A plastic tool bin hangs on the side of an aerial-lift bucket and needs a lid that keeps out rain and stays on while the boom moves. The bin's mouth is 490 × 142 mm outside with a 5 mm wall, and its long back side lies against the bucket. Take the middle of the mouth, at the rim, as zero. Two steel tabs inside lie 11 mm below the rim, at 175 mm to each side of the middle. They are meant for pot magnets, 20 mm across and 6 mm high, that pull with 27 N each and take a 2.9 mm tapping screw. A thin lanyard must be fixed to the lid as well. Crews open it by hand, with gloves on. We build 30 a year.

Thirty flat lids a year do not pay for a mould, so I rout them from UV-stabilised HDPE sheet, which shrugs off weather and knocks. Plain HDPE turns brittle in the sun.

The plate is 10 mm thick and stands 15 mm over the bin on three sides. That sheds the rain and gives a gloved hand an edge to lift. At the back it stops 1 mm short of the bucket. Left open, this gap lets rain run onto the bin's rim, where nothing seals the plate, so a strip of 1 mm EPDM rubber, 520 × 30 mm, closes it. The strip's front 15 mm are fixed on top of the plate, 10 mm from its back edge. The other 15 mm would reach 4 mm past the face of the bucket's wall, so they turn up against it, and water runs off along the strip, past the bin's ends. Butyl tape, which sticks to HDPE, seals the strip to the plate, and seven 2.9 × 9.5 mm tapping screws with washers hold it. Rubber this thin presses on the wall with only about 3 N, and it comes off with the lid, so nobody has to lift a flap first.

A step below, 478 × 130 mm, drops into the mouth with 1 mm of play all round, so the lid cannot slide off. It is 5 mm deep: with 6 mm magnets under it, they meet the tabs at 11 mm, and together hold with 54 N. The three screw holes for magnets and lanyard, 2.3 mm, go 11 mm into the 15 mm of material from below. The strip's seven are the same and go in from above, over the step, so no hole goes through.

The part in CadQuery (millimetres):

```python
"""Bin lid."""

import cadquery as cq


class BIN:
    x0, x1, out, wall = -230, 260, 142, 5


class LID:
    t, over, plug, play = 10, 15, 5, 1


class LID_CATCH:
    out, lanyard = 66, (-140, 45)


class LID_STRIP:
    """Rubber, on top along the back; it turns up against the bucket and closes the gap."""
    screws, pitch, y = 7, 76, 52.5


BIN_BOLTS = [(x, z) for x in (-160, 190) for z in (330, 670)]

LID_X = (BIN.x0 + BIN.x1) / 2
KEEPER_Z = max(z for _, z in BIN_BOLTS)
LID_MAGNETS = [(x - LID_X, BIN.out / 2 - BIN.wall - LID_CATCH.out) for x, z in BIN_BOLTS if z == KEEPER_Z]
STRIP_SCREWS = [((k - (LID_STRIP.screws - 1) / 2) * LID_STRIP.pitch, LID_STRIP.y) for k in range(LID_STRIP.screws)]  # all over the plug, where the lid is thick enough

# Plate and plug, about the middle of the bin's mouth.
x, y, gap = (BIN.x1 - BIN.x0) / 2, BIN.out / 2, BIN.wall + LID.play
plate = (
    cq.Workplane("XY")
    .center(0, -(LID.over + 1) / 2)
    .rect(2 * (x + LID.over), 2 * y + LID.over - 1)
    .extrude(LID.t)
    .edges("|Z").fillet(6)
)
plug = (
    cq.Workplane("XY")
    .rect(2 * (x - gap), 2 * (y - gap))
    .extrude(-LID.plug)
    .edges("|Z").fillet(6)
)

# Blind screw holes, from below and from above
low_holes = (
    cq.Workplane("XY", origin=(0, 0, -LID.plug))
    .pushPoints([*LID_MAGNETS, LID_CATCH.lanyard])
    .circle(2.3 / 2)
    .extrude(11)
)
top_holes = (
    cq.Workplane("XY", origin=(0, 0, LID.t))
    .pushPoints(STRIP_SCREWS)
    .circle(2.3 / 2)
    .extrude(-11)
)

result = plate.union(plug).cut(low_holes).cut(top_holes)
```
